Design the shell of the cabinet that holds a field robot's control electronics; separate end walls and a front door will close it. It must take nine devices, 12.5 kg in all, the largest 260 × 170 × 80 mm, each with two ears for M4 screws, and a circuit board on six M3 posts in a grid of 80 × 100 mm. Measured forward from the tool frame's posts behind it, four rubber mounts with M8 sockets stand at 38 and 233 mm, 440 mm either side of the middle, and a rail of the body, at the mounts' height, begins at 313 mm; there is 1280 mm of width and 800 mm of height. It needs one earth point inside and one outside, shakes with the machine in dust and damp, and 12 are built a year.

Everything inside should be reachable from the front, so all devices go on one back wall and the whole front stays open. Back, top and floor are one sheet of 5052 folded twice into a U, which leaves only the ends and the front rim to weld.

The shell is 1000 wide, 600 high and 250 deep. The width takes in the mounts at ±440, the height takes the devices in rows, and the depth leaves more than 150 mm in front of the deepest device for plugs and cables. It stands between the posts and the body's rail with room on both sides.

The sheet is 4 mm thick so that it can hold threads: an M4 screw gets more than five turns, and no loose nuts are needed behind the wall. There are 18 M4 threads for the devices and six M3 for the board's posts. The floor has four 9 mm holes for the M8 mount screws and two M4 threads for earth studs. Powder coat follows welding. It is kept out of all the threads, and off a 12 mm circle round each earth thread, one on the floor's upper face and the other on its underside, so that the studs seat on bare metal.

The model, in CadQuery:

```python
"""Control cabinet. The origin is on the ground under the middle of the robot, with +y toward the cabinet's open front:
the front of the tool frame's posts is at y = 787, and the mounts' tops are at z = 1220."""

import cadquery as cq

BEARER_X = 440
EARTH_X = (200, 240)
EARTH_Y = 890
CABINET, CABINET_Y, CABINET_Z, MOUNT_Y = (1000, 250, 600), 800, 1220, (825, 1020)
CABINET_SHEET = 4
CABINET_BEND = 5
BOARD_AT = (-340, 1700)
BOARD_HOLES = [(x, y) for x in (-80, 0, 80) for y in (-50, 50)]
DEVICES = {
    "Wheel inverter": (190, 150, 70), "Camera hub": (180, 70, 40), "RTK receiver": (90, 70, 35), "IO module": (180, 80, 40),
    "Battery busbar": (200, 90, 50), "Fuse block": (200, 100, 50), "Contactor": (70, 110, 70), "Charger": (260, 130, 80), "Solar controller": (170, 130, 70),
    "Converter 24V": (150, 90, 50), "Safety relay": (180, 100, 80), "Computer": (260, 170, 80), "Converter 12V": (150, 90, 50), "Router": (150, 100, 45),
    "Load busbar": (140, 80, 50)}
SHARED_DEVICES = [("Wheel inverter", -360, 1330), ("Wheel inverter", 360, 1330), ("Camera hub", -110, 1730), ("RTK receiver", 80, 1730),
                  ("IO module", -150, 1590), ("Fuse block", -125, 1320), ("Converter 12V", 100, 1630)]
CONTROL_DEVICES = [("Computer", 100, 1490), ("Router", 330, 1700)]
EAR = 10
CLEAR = {3: 3.4, 4: 4.5, 5: 5.5, 6: 6.6, 8: 9, 10: 11, 12: 13.5, 16: 17.5}

MOUNTS = [(x, y) for x in (-BEARER_X, BEARER_X) for y in MOUNT_Y]


def ears(size):
    return [s * (size[0] / 2 + EAR) for s in (-1, 1)]


def block(inset, r):
    """The cabinet's block, inset at the back, top and bottom, with its back edges rounded."""
    width, depth, height = CABINET
    return (
        cq.Workplane("XY", origin=(0, CABINET_Y + inset, CABINET_Z + inset))
        .box(width, depth - inset, height - 2 * inset, centered=(True, False, False))
        .edges("|X and <Y")
        .fillet(r)
    )


def cabinet(devices):
    shell = block(0, CABINET_BEND + CABINET_SHEET).cut(block(CABINET_SHEET, CABINET_BEND))

    floor = cq.Workplane("XY", origin=(0, 0, CABINET_Z))
    earth_holes = floor.pushPoints([(x, EARTH_Y) for x in EARTH_X]).circle(4 / 2).extrude(CABINET_SHEET)
    mount_holes = floor.pushPoints(MOUNTS).circle(CLEAR[8] / 2).extrude(CABINET_SHEET)

    # The normal of XZ is -y, so the holes in the back run the other way
    back = cq.Workplane("XZ", origin=(0, CABINET_Y, 0))
    device_holes = (
        back.pushPoints([(x + ear, z) for name, x, z in SHARED_DEVICES + devices for ear in ears(DEVICES[name])])
        .circle(4 / 2)
        .extrude(-CABINET_SHEET)
    )
    board_holes = (
        back.pushPoints([(BOARD_AT[0] + x, BOARD_AT[1] + z) for x, z in BOARD_HOLES])
        .circle(3 / 2)
        .extrude(-CABINET_SHEET)
    )
    return shell.cut(earth_holes).cut(mount_holes).cut(device_holes).cut(board_holes)


result = cabinet(CONTROL_DEVICES)
```
